A servo motor's front bearing, 40 x 90 x 23 mm, has to be held in its seat from behind. Take the bearing's rear face and the shaft axis as datum.

The outer ring's face runs from 39 to 44 mm radius and stands 0.2 mm proud of the boss round it. The seal and inner ring inside that must stay free. The boss has three M4 threads, 10 mm deep, at 50.5 mm radius, 120 degrees apart.

A rotating hub, 60 mm in diameter, comes to within 1 mm of the bearing. A rotating disc of 104 mm starts 6 mm behind the datum, and screw heads must clear it. The winding's insulation begins at 57 mm radius.

The shaft can push backwards with 490 N; count all of it on your part. It runs dry, inside the sealed motor. Quantity: 4000 a year.

A flat ring does this job, so I cut it by laser from 2.5 mm DC01 sheet, tumble it to take off the burr and zinc plate it. At 4000 a year a flat part this simple needs no die.

The bore is 80 mm. It covers 4 mm of the outer ring's flat face, leaves the seal free and passes the 60 mm hub with 10 mm all round. The outside is 113 mm, which leaves 3.75 mm of metal beyond the screw holes and 0.5 mm to the winding's insulation.

Because the bearing stands 0.2 mm proud, the plate lands on the ring and not on the boss. The 490 N puts 163 N on each M4 screw. With button heads 2.2 mm high, plate and screws take 4.7 mm of the 6 mm, so the disc turns 1.3 mm clear.

The part in FreeCAD (millimetres):

```python
"""Bearing retainer."""

import math
import FreeCAD as App
import Part
from FreeCAD import Vector

CLEAR = {3: 3.4, 4: 4.5, 8: 9}
RETAINER_D, RETAINER_BORE, RETAINER_T, RETAINER_R = 113, 80, 2.5, 50.5


def polar(radius, degrees):
    return radius * math.cos(math.radians(degrees)), radius * math.sin(math.radians(degrees))


RETAINER_SCREWS = [polar(RETAINER_R, 30 + 120 * k) for k in range(3)]

retainer = Part.makeCylinder(RETAINER_D / 2, RETAINER_T)
retainer = retainer.cut(Part.makeCylinder(RETAINER_BORE / 2, RETAINER_T))
for x, y in RETAINER_SCREWS:
    retainer = retainer.cut(Part.makeCylinder(CLEAR[4] / 2, RETAINER_T, Vector(x, y, 0)))

result = retainer
Part.show(result)
```
